- Upper half of a robot claw's gear case. The gears are laid into it upside down; 30,000 a year.
- Datum: arm's lift axis, centre plane; x rearward, y right, z up, mm. Joint at z −2.5.
- Output gear at (−26.8, 3.5): 10.3 mm journal from z 8.9 to 10.6, 12.2 mm flange beneath, 16.6 mm wheel up to z 8.0. Tooth load 23 N at z 15.8; a pin guides the gear's lower end at z 4.7.
- Second gear pin, 2 mm, at (−31.9, 12.7), ends at z 8.8.
- Motor: 25 × 20 × 15, axis y 23.5 in the joint plane, front x −22.3.
- Arm: 4 mm peg up to z 11.4 at (−23.5, −18.7), 15 N; a tongue 4.6 thick, centred on z 0, enters from the left at x −23.5.
- Claw plate: rests at z 7.7 on 4.7 mm spigots, 2 long, at (−45.3, 0), (−23.5, −9), with 3 mm screws; elsewhere over the case its underside is at z 11.05, but for 3.2 mm stops down to z 8.2 at (−37.7, ±21). Links sweep above z 8.0 there.
- Lower half: 2 mm dowel holes at (−40, −10.6), (−22, 36.6); 2.3 mm screws from above at (−32, −15.8), (−3.4, 37.6).

The links sweep at z 8.0, yet the output gear needs height up to 10.6. A flat roof cannot serve both. The roof stays at z 7.7, and a round hood rises over the gear to z 10.5, leaving 0.55 mm under the claw plate. A smaller hood beside it holds the second pin.

The hood's top is the output bearing, a 10.45 mm hole 1.5 mm long, of which the lead-in takes 0.3 mm. The teeth overhang it, so it carries 23 × 11.1 / 5.2 = 49 N, or 4.0 MPa on the 1.2 mm that bears; wear of the greased ABS is to be tested.

The arm is trapped in two ways. Its peg enters a blind hole 4.1 mm deep in a lug, and its tongue passes a slot in the side wall and lies under a screw boss that ends at z 2.3. The claw plate's spigots sit in 4.8 mm sockets, so its screws only clamp.

Walls are 1.35 mm, injection moulded; the motor's housing has 2 mm on top and on the right, and 1.1 mm in its grooves. Two dowels place the lower half. A square duct on the left and the ribs on the motor's housing are not needed by the gears.

CAD program (CadQuery, mm):

```python
"""Gripper top."""

from math import atan2, cos, degrees, radians, sin, tan
import cadquery as cq

DRAFT, LEAST_DRAFT = 0.7, 0.55
FLANGE = 2.0
BOSS_D = 6.0
CLEAR = {3: 3.2, 2.3: 2.5}
HEAD = {2.3: (4.4, 1.9)}
LEAD_IN = 0.3
MODULE, OUTPUT_MODULE = 0.5, 0.8
SHIFT = 0.4
BIG_TEETH, SMALL_TEETH = 32, 10
SECTOR_TEETH = 29
MOTOR_D, MOTOR_FLATS, MOTOR_LENGTH = 20, 15, 25
MOTOR_NOSE, MOTOR_TAIL = (6.1, 1.7), (9.8, 2)
TERMINAL = (7.6, 1.5)
DOWEL = (1.9, 1.8)
PIN_D = 2
PIN_SPACING = MODULE * (BIG_TEETH + SMALL_TEETH) / 2
WORM_PITCH_D = 6
WORM_REACH = WORM_PITCH_D / 2 + MODULE * (BIG_TEETH / 2 - SHIFT)
WORM_OUT = 9.6
STEP = 2.6
GREY_START = 2
GEAR_ROOM = 11.5
GEAR_WALL = 13
JOURNAL_D = 10.3
JOURNAL_PLAY = 0.15
SHORT_PIN_FOOT = -4.7
MOTOR_ROOM = MOTOR_FLATS / 2 + 0.15
ARM_POST = (-23.5, 18.7)
ARM_HALF = 7.4
ARM_PEG_D, TONGUE = 4, (5.4, 4.6, 6.6)
GRIP_SEAM, GRIP_TOP = -2.5, 7.7
SECTOR_PIVOT = (-40.5, OUTPUT_MODULE * SECTOR_TEETH / 2)
OUTPUT_BEARING, BROWN_BEARING = -30.4, 119
OUTPUT_REACH = OUTPUT_MODULE * ((SECTOR_TEETH + SMALL_TEETH) / 2 + SHIFT)
GRIP_OUTPUT = (SECTOR_PIVOT[0] + OUTPUT_REACH * cos(radians(OUTPUT_BEARING)), SECTOR_PIVOT[1] + OUTPUT_REACH * sin(radians(OUTPUT_BEARING)))
GRIP_BROWN = (GRIP_OUTPUT[0] + PIN_SPACING * cos(radians(BROWN_BEARING)), GRIP_OUTPUT[1] + PIN_SPACING * sin(radians(BROWN_BEARING)))
GRIP_MOTOR = (GRIP_BROWN[0] + WORM_OUT, GRIP_BROWN[1] + WORM_REACH)
GRIP_WALL = 1.35
GRIP_PLAN = [(-16.5, -13.3, 2), (-16.5, 23.5, 1.6), (-43, 23.5, 8), (-50, 6, 8), (-50, -13.3, 8)]
HOUSING = (-20, 4.3, 11.9, 35.7, 11)
HOUSING_RIBS, HOUSING_RINGS = (-17.6, 3, 5), (-2.4, 2.2, 3)
DUCT = (-44.2, -34.6, -29, GRIP_SEAM + 0.3, 7.4)
DECK_SCREWS = [(-45.3, 0), (ARM_POST[0], -9)]
DECK_SPIGOT = (4.7, GRIP_TOP - 2)
EAR_SCREWS = [(-32, -15.8), (-3.4, 37.6)]
GRIP_DOWELS = [(-40, -10.6), (-22, 36.6)]

FLAT = cq.Plane.named("XY")
ALONG_X = cq.Plane.named("YZ")  # sketch in (y, z), drawn along x
ALONG_Y = cq.Plane.named("XZ")  # sketch in (x, z), drawn along -y


def polar(r, angle, about=(0, 0)):
    return about[0] + r * cos(radians(angle)), about[1] + r * sin(radians(angle))


def bearing(a, b):
    return degrees(atan2(b[1] - a[1], b[0] - a[0]))


def box(x0, x1, y0, y1, r=0):
    return [(x0, y0, r), (x1, y0, r), (x1, y1, r), (x0, y1, r)]


def strip(a, b, width):
    """The corners of a bar from a to b."""
    way = bearing(a, b)
    return [polar(width / 2, way + turn, end) for end, turn in ((a, 90), (a, -90), (b, -90), (b, 90))]


def outline(corners, inset=0.0, z=0.0):
    """A flat wire through corners (x, y) or (x, y, radius), moved in by inset."""
    points = [cq.Vector(c[0], c[1], z) for c in corners]
    hand = 1 if sum(a.cross(b).z for a, b in zip(points, points[1:] + points[:1])) > 0 else -1
    turns = []
    for k, c in enumerate(corners):
        come = (points[k] - points[k - 1]).normalized()
        go = (points[(k + 1) % len(points)] - points[k]).normalized()
        turn = atan2(come.cross(go).z, come.dot(go)) * hand
        inward = cq.Vector(-(come + go).y, (come + go).x, 0).normalized() * hand
        corner = points[k] + inward * (inset / cos(turn / 2))
        r = max(c[2] - inset * (1 if turn > 0 else -1), 0.05) if len(c) > 2 and c[2] else 0
        leg, bulge = r * tan(abs(turn) / 2), r * (1 / cos(turn / 2) - 1) * (1 if turn > 0 else -1)
        turns.append((corner - come * leg, corner + inward * bulge, corner + go * leg, r))
    edges = []
    for (start, middle, end, r), following in zip(turns, turns[1:] + turns[:1]):
        if r:
            edges.append(cq.Edge.makeThreePointArc(start, middle, end))
        if (following[0] - end).Length > 1e-6:
            edges.append(cq.Edge.makeLine(end, following[0]))
    return cq.Wire.assembleEdges(edges)


def prism(corners, z0, z1, draft=DRAFT, inset=0.0, on=FLAT):
    """An outline drawn from z0 to z1, narrowing toward z1 by the draft."""
    start = outline(corners, inset, z0)
    if draft:
        end = outline(corners, inset + abs(z1 - z0) * tan(radians(draft)), z1)
        solid = cq.Solid.makeLoft([start, end], True)
    else:
        solid = cq.Solid.extrudeLinear(start, [], cq.Vector(0, 0, z1 - z0))
    return cq.Workplane(obj=solid.moved(cq.Location(on)))


def pin(at, d, z0, z1, draft=DRAFT, on=FLAT):
    """A round boss or hole from z0 to z1, narrowing toward z1 by the draft."""
    length = abs(z1 - z0)
    base, way = cq.Vector(at[0], at[1], z0), cq.Vector(0, 0, 1 if z1 > z0 else -1)
    if draft:
        solid = cq.Solid.makeCone(d / 2, d / 2 - length * tan(radians(draft)), length, base, way)
    else:
        solid = cq.Solid.makeCylinder(d / 2, length, base, way)
    return cq.Workplane(obj=solid.moved(cq.Location(on)))


def turned(profile, at=(0, 0)):
    """A profile of (r, z) or (r, z, radius) revolved about the upright axis through at."""
    wire = outline(profile).moved(cq.Location(ALONG_Y))
    solid = cq.Solid.revolve(wire, [], 360.0, cq.Vector(0, 0, 0), cq.Vector(0, 0, 1))
    return cq.Workplane(obj=solid).translate(cq.Vector(at[0], at[1], 0))


def hole(at, d, z0, z1, draft=0.0):
    """A hole with a lead-in at its mouth z0."""
    way = 1 if z1 > z0 else -1
    return turned([(0, z0), (d / 2 + LEAD_IN, z0), (d / 2, z0 + way * LEAD_IN), (d / 2 - abs(z1 - z0) * tan(radians(draft)), z1), (0, z1)], at)


def peg(at, d, z0, z1):
    """A dowel from z0, with a lead-in at its end z1."""
    way = 1 if z1 > z0 else -1
    return turned([(0, z0), (d / 2, z0), (d / 2, z1 - way * LEAD_IN), (d / 2 - LEAD_IN, z1), (0, z1)], at)


def group(*features):
    """Several features on one stack, to be joined or cut together."""
    return cq.Workplane("XY").newObject([solid for f in features for solid in f.solids().vals()])


def lug(at, toward, d, z0, z1):
    """A screw boss outside a wall, tied to it."""
    wall = polar(d / 2 + 0.4, toward, at)
    return pin(at, d, z0, z1).union(prism(strip(at, wall, d - 1), z0, z1))


def motor_room(front, seam):
    """The room of a motor that lies along +x behind front, with its flats parallel to the seam."""
    axis = (front[1], seam)
    can = pin(axis, MOTOR_D + 0.2, front[0] - 0.1, front[0] + MOTOR_LENGTH + 0.1, 0, on=ALONG_X)
    can = can.intersect(prism(box(front[0] - 1, front[0] + 30, front[1] - 12, front[1] + 12), seam - MOTOR_ROOM, seam + MOTOR_ROOM, 0))
    nose = pin(axis, MOTOR_NOSE[0] + 0.1, front[0] - 3, front[0], 0, on=ALONG_X)
    tail = pin(axis, MOTOR_TAIL[0] + 0.2, front[0] + MOTOR_LENGTH, front[0] + MOTOR_LENGTH + MOTOR_TAIL[1] + 0.2, 0, on=ALONG_X)
    return group(can, nose, tail)


def wire_slot(front, seam):
    """The notch in one half of a case, behind the motor's solder tags."""
    x, y = front[0] + MOTOR_LENGTH, front[1] + TERMINAL[0]
    return prism(box(x - 0.2, x + 6, y - 2.1, y + 2.1), seam, seam + 2, 0)


ARM_PEGS = (ARM_HALF + 4, -ARM_HALF - 4.4)
POST_PLAN = (ARM_POST[0], -ARM_POST[1])


def vault(y0, y1, top, r, inset=0.0, lean=1.2):
    """A rounded section of the motor housing, from the seam to top."""
    slope = (top - GRIP_SEAM) * tan(radians(lean))
    foot = GRIP_SEAM - inset
    return [(y0, foot), (y1, foot), (y1 - slope, top, r[1]), (y0 + slope, top, r[0])]


def neck(inset=0.0):
    x0, _, _, y1, _ = HOUSING
    rows = ((x0 + 1 + inset, y1 - 0.4, GRIP_TOP - 0.2, 6.6), (x0 - 4.6, y1 - 0.6, GRIP_TOP - 0.2, 6.4), (-40.5, 29.2, GRIP_TOP - 2.8, 5))
    sections = [outline(vault(15, y, z, (0, r), inset), inset, x).moved(cq.Location(ALONG_X)) for x, y, z, r in rows]
    form = cq.Workplane(obj=cq.Solid.makeLoft(sections, True))
    return form.intersect(prism(box(-39.7, 0, 0, 40), GRIP_SEAM, GRIP_TOP + 1, 3, inset))


def grip_room():
    x0, x1, y0, y1, barrel_top = HOUSING
    room = prism(GRIP_PLAN, GRIP_SEAM, GRIP_TOP - GRIP_WALL, inset=GRIP_WALL).union(neck(GRIP_WALL))
    inner = vault(y0 + GRIP_WALL, y1 - 2, barrel_top - 2, (5.5, 9))
    motor_end = prism(inner, x0, x1, 0, on=ALONG_X).intersect(prism(box(x0 + GRIP_WALL, x1 - GRIP_WALL, 0, 40), GRIP_SEAM, barrel_top))
    return room.union(motor_end)


def grip_half():
    """Gear case, neck and ribbed motor housing above the seam."""
    x0, x1, y0, y1, barrel_top = HOUSING
    corners = (7, 11)
    barrel = prism(vault(y0, y1, barrel_top, corners), x0 - 1, x1 + 1, 0, on=ALONG_X).intersect(prism(box(x0, x1, 0, 40), GRIP_SEAM, barrel_top, 1))
    bands = [(HOUSING_RIBS, (y1 - 11, 40)), (HOUSING_RIBS, (13.5, 20)), (HOUSING_RINGS, (13.5, y1 - 4))]
    core = prism(vault(y0 - 0.9, y1, barrel_top, corners, 0.9), x0 - 1, x1 + 1, 0, 0.9, ALONG_X)
    grooves = [
        prism(box(first + k * pitch - 0.55, first + k * pitch + 0.55, *band), GRIP_SEAM, barrel_top + 1, -LEAST_DRAFT).cut(core)
        for (first, pitch, count), band in bands
        for k in range(count)
    ]
    half = prism(GRIP_PLAN, GRIP_SEAM, GRIP_TOP).union(group(neck(), barrel.cut(group(*grooves))))
    half = half.cut(grip_room())
    x, y = GRIP_MOTOR
    floor = GRIP_TOP - GRIP_WALL
    front_rib = prism(box(x - 1.45, x - 0.12, y - 5.5, y + 11.2), floor + 0.2, GRIP_SEAM, LEAST_DRAFT).intersect(neck(0.4))
    motor_rib = prism(box(x + 14, x + 15.2, y0 + 0.5, y1 - 1), barrel_top, GRIP_SEAM, LEAST_DRAFT).intersect(
        prism(vault(y0, y1, barrel_top, corners, 1), x0, x1, 0, 1, ALONG_X)
    )
    return (
        half.union(front_rib)
        .union(motor_rib)
        .union(group(pin(GRIP_DOWELS[0], 4, GRIP_SEAM, floor, -DRAFT), lug(GRIP_DOWELS[1], -90, 4, GRIP_SEAM, GRIP_SEAM + 2.4)))
    )


def ear(z0, z1):
    """The lug that takes a peg of the arm link."""
    x, y = POST_PLAN
    return prism([(x - 4.6, -11.5), (x - 4.6, y - 4.7, 4.5), (x + 4.6, y - 4.7, 4.5), (x + 4.6, -11.5)], z0, z1)


def ear_lugs(end):
    return [lug(at, toward, 5.2, GRIP_SEAM, end) for at, toward in zip(EAR_SCREWS, (90, -90))]


def duct_bore():
    x0, x1, end, z0, z1 = DUCT
    return prism(box(x0, x1, z0, z1, 2), -end, 14.2, 1, 1.2, ALONG_Y)


def duct_notches():
    """The duct's mouth is parted into an upper and a lower lip: widely in front, by a slit behind."""
    x0, x1, end, z0, z1 = DUCT
    middle = (z0 + z1) / 2
    return [
        prism(box(a, b, middle - half, middle + half), -end, -end - deep, 1, on=ALONG_Y)
        for a, b, half, deep in ((x0 - 0.3, x0 + 2, 2.4, 9), (x1 - 2, x1 + 0.3, 0.6, 3))
    ]


def make_gripper_top():
    ceiling, hood = GRIP_TOP - GRIP_WALL, GRIP_SEAM + GEAR_WALL
    brown_top = GRIP_SEAM + GREY_START + 3 * STEP
    x0, x1, end, z0, z1 = DUCT
    part = grip_half()

    part = part.union(group(pin(GRIP_OUTPUT, 20.2, GRIP_TOP - 0.5, hood), pin(GRIP_BROWN, 9.4, GRIP_TOP - 0.5, hood)))
    part = part.cut(group(pin(GRIP_OUTPUT, 17.5, ceiling - 0.5, GRIP_SEAM + GEAR_ROOM), pin(GRIP_BROWN, 7, ceiling - 0.5, brown_top)))
    part = part.cut(group(
        hole(GRIP_BROWN, PIN_D + 0.02, brown_top, GRIP_SEAM + SHORT_PIN_FOOT + 16.1),
        hole(GRIP_OUTPUT, JOURNAL_D + JOURNAL_PLAY, GRIP_SEAM + GEAR_ROOM, hood),
    ))

    part = part.union(prism([(x0, z0, 1.6), (x1, z0, 1.6), (x1 - 0.12, z1, 2), (x0 + 0.12, z1, 2)], 12.2, -end, 0, on=ALONG_Y))
    duct_grooves = [prism(box(x0, x1, y - 0.35, y + 0.35), z1, z1 - 0.35, 0) for y in (-22.4, -24.2, -26)]
    part = part.cut(group(duct_bore(), *duct_notches(), *duct_grooves))

    part = part.union(group(pin(DECK_SCREWS[0], BOSS_D + 1, ceiling, GRIP_SEAM), pin(DECK_SCREWS[1], BOSS_D + 1, ceiling, TONGUE[1] / 2)))
    part = part.union(group(*ear_lugs(GRIP_SEAM + FLANGE), *(peg(at, DOWEL[0], GRIP_SEAM, GRIP_SEAM - 2.7) for at in GRIP_DOWELS)))
    ear_boss = turned([(0, ARM_HALF + 3), (4.4, ARM_HALF + 3), (2.7, ARM_HALF + 4), (2.6, ARM_HALF + 5.8, 1.6), (0, ARM_HALF + 5.8)], POST_PLAN)
    part = part.union(group(ear(ARM_HALF + 0.1, ARM_HALF + 3.1), ear_boss))
    part = part.cut(prism(box(ARM_POST[0] - 2.72, ARM_POST[0] + 2.72, -14, -11.6), GRIP_SEAM, TONGUE[1] / 2, LEAST_DRAFT, -0.05))

    part = part.cut(motor_room(GRIP_MOTOR, GRIP_SEAM)).cut(wire_slot(GRIP_MOTOR, GRIP_SEAM))

    part = part.cut(group(
        *(pin(at, CLEAR[3], GRIP_TOP, GRIP_SEAM, -LEAST_DRAFT) for at in DECK_SCREWS),
        *(pin(at, CLEAR[2.3], GRIP_SEAM, GRIP_SEAM + 2, 0) for at in EAR_SCREWS),
    ))
    part = part.cut(group(
        *(pin(at, HEAD[2.3][0] + 0.4, GRIP_SEAM + 2, GRIP_TOP + 3, -DRAFT) for at in EAR_SCREWS),
        hole(POST_PLAN, ARM_PEG_D + 0.14, ARM_HALF + 0.1, ARM_PEGS[0] + 0.2, LEAST_DRAFT),
    ))
    return part.cut(group(
        pin(DECK_SCREWS[1], BOSS_D + 0.2, GRIP_TOP, hood + 1, 0),
        *(hole(at, DECK_SPIGOT[0] + 0.1, GRIP_TOP, DECK_SPIGOT[1] - 0.1) for at in DECK_SCREWS),
    ))


result = make_gripper_top()
```
